Dusty air passes from a floating roller head into a robot's dust bin, and this part must keep that joint tight while the head moves.

Datum: centre of the outlet on the head's flat rear face; y rearward, z up, in mm. The outlet is 50 wide and 12.5 high, with 3 mm corners. The head tilts 3.5° each way about a crosswise axis 71.5 ahead and 13 below, so the outlet rises and falls by 4.4 and shifts 0.8 along y. A fixed wall ends at y 7.5 and has a notch 64 wide for the part; the tray's floor is at z -15, and a cover closes the notch from above at z 15. The bin's front stands at y 9.4 and has a matching opening. Owners lift the bin straight up and drop it back daily.

Suction reaches 10 kPa; dust, hair and some damp. The part must not lift the head off the floor. 100,000 a year.

The two ends have different jobs, so I separate them. Only the part between head and wall flexes; the end at the bin lies still and isn't dragged about by every rug.

I press it in soft EPDM, 40 Shore A, which stands damp and strips off its core. The duct keeps the full 50 × 12.5 mm inside. Its 0.8 mm wall has two folds, each 3 mm high, within the first 7.7 mm, so the head moves against little force. Whether they follow the full 4.4 mm without buckling under suction has to be tested.

A front flange, 57 × 19.5 mm, gives room for glue on the head. The rear flange, 70 × 30 mm and 1.2 thick, is wider than the notch. It stands on the tray behind the wall and is trapped there. From it a tapered bead runs to a length of 10 mm. The bin stands at 9.4, so it pushes the bead back by 0.6 mm, and the bead's slope helps the bin slide past. The first 0.2 mm only brings the flange from y 7.7 onto the wall at 7.5. Most of the other 0.4 mm bends the soft flange, since the notch leaves it without backing for 4.4 mm at each side of the bead. The bead therefore presses lightly, which spares the owner's hand, but whether it stays tight at 10 kPa has to be tested too.

CAD program (build123d, mm):

```python
"""Bellows. z runs from the head's outlet (hood and throat in the names below) to the bin: the brief's y is z here, and its z is -y. 40 Shore A. The rear flange is trapped between tray, fixed wall and cover, and its bead lies still on the bin:
only the two folds follow the head, and they spring back to where the roller meets a hard floor."""

from build123d import *

WALL = 2
DRAFT = 1
PLAY = 0.2
TRAY_TOP = 18
BAY_REAR = 29
HOOD_R = 21.5
THROAT_Z = 33
THROAT_W = 50
THROAT_H = 12.5
BELLOWS_FLANGE = (THROAT_W + 20, 2 * (THROAT_Z - TRAY_TOP))
BIN_FRONT = 32.5


def rect(x0, x1, y0, y1, r=0):
    with BuildSketch() as outline:
        with Locations(((x0 + x1) / 2, (y0 + y1) / 2)):
            RectangleRounded(abs(x1 - x0), abs(y1 - y0), r) if r else Rectangle(abs(x1 - x0), abs(y1 - y0))
    return outline.sketch


def frame(at, length, width, r=0):
    return rect(at[0] - length / 2, at[0] + length / 2, at[1] - width / 2, at[1] + width / 2, r)


def drafted(outline, z0, z1, draft=DRAFT, plane=Plane.XY):
    """The outline at z0, drawn to z1 and narrowing on the way."""
    way, solids = Vector(0, 0, z1 - z0), []
    for face in outline.faces():
        prism = Solid.extrude(face.moved(Location((0, 0, z0))), way)
        if draft:
            prism = prism.draft([side for side in prism.faces() if abs(side.normal_at().Z) < 0.5], Plane((0, 0, z0), z_dir=way), draft)
        solids.append(prism.moved(plane.location))
    return solids


def pad(outline, z0, z1, draft=DRAFT, plane=Plane.XY, mode=Mode.ADD):
    add(drafted(outline, z0, z1, draft, plane), mode=mode)


HOOD_OUT = HOOD_R + WALL
BELLOWS_L, FOLD, BELLOWS_T = BIN_FRONT - HOOD_OUT + 1, 3, 0.8
BELLOWS_SEAT, FOLDS = BAY_REAR + WALL + PLAY - HOOD_OUT, (2.7, 5.9)  # from the hood: the rear flange, and the middle of each fold


def boot(*sections):
    """The throat's outline, widened at each step along z."""
    return Solid.make_loft([frame((0, 0), THROAT_W + 2 * grow, THROAT_H + 2 * grow, 3 + grow).face().outer_wire().moved(Location((0, 0, z))) for z, grow in sections], True)


def folded(wall, end):
    """The bellows' inside, or with its wall the outside."""
    fold = [(-0.5 - wall, wall), (-0.35 - wall, wall + FOLD), (0.35 + wall, wall + FOLD), (0.5 + wall, wall)]
    return boot((0, wall), *[(middle + z, grow) for middle in FOLDS for z, grow in fold], (end, wall))


def bellows_bore(end=BELLOWS_L):
    return folded(0, end)


with BuildPart() as bellows:
    add(folded(BELLOWS_T, BELLOWS_SEAT))
    pad(frame((0, 0), THROAT_W + 7, THROAT_H + 7, 4), 0, 0.9, 0)
    pad(frame((0, 0), *BELLOWS_FLANGE, 3), BELLOWS_SEAT, BELLOWS_SEAT + 1.2, 0)
    add(boot((BELLOWS_SEAT + 1.2, 2.6), (BELLOWS_L, 1.2)))
    add(bellows_bore(), mode=Mode.SUBTRACT)

result = bellows.part
```
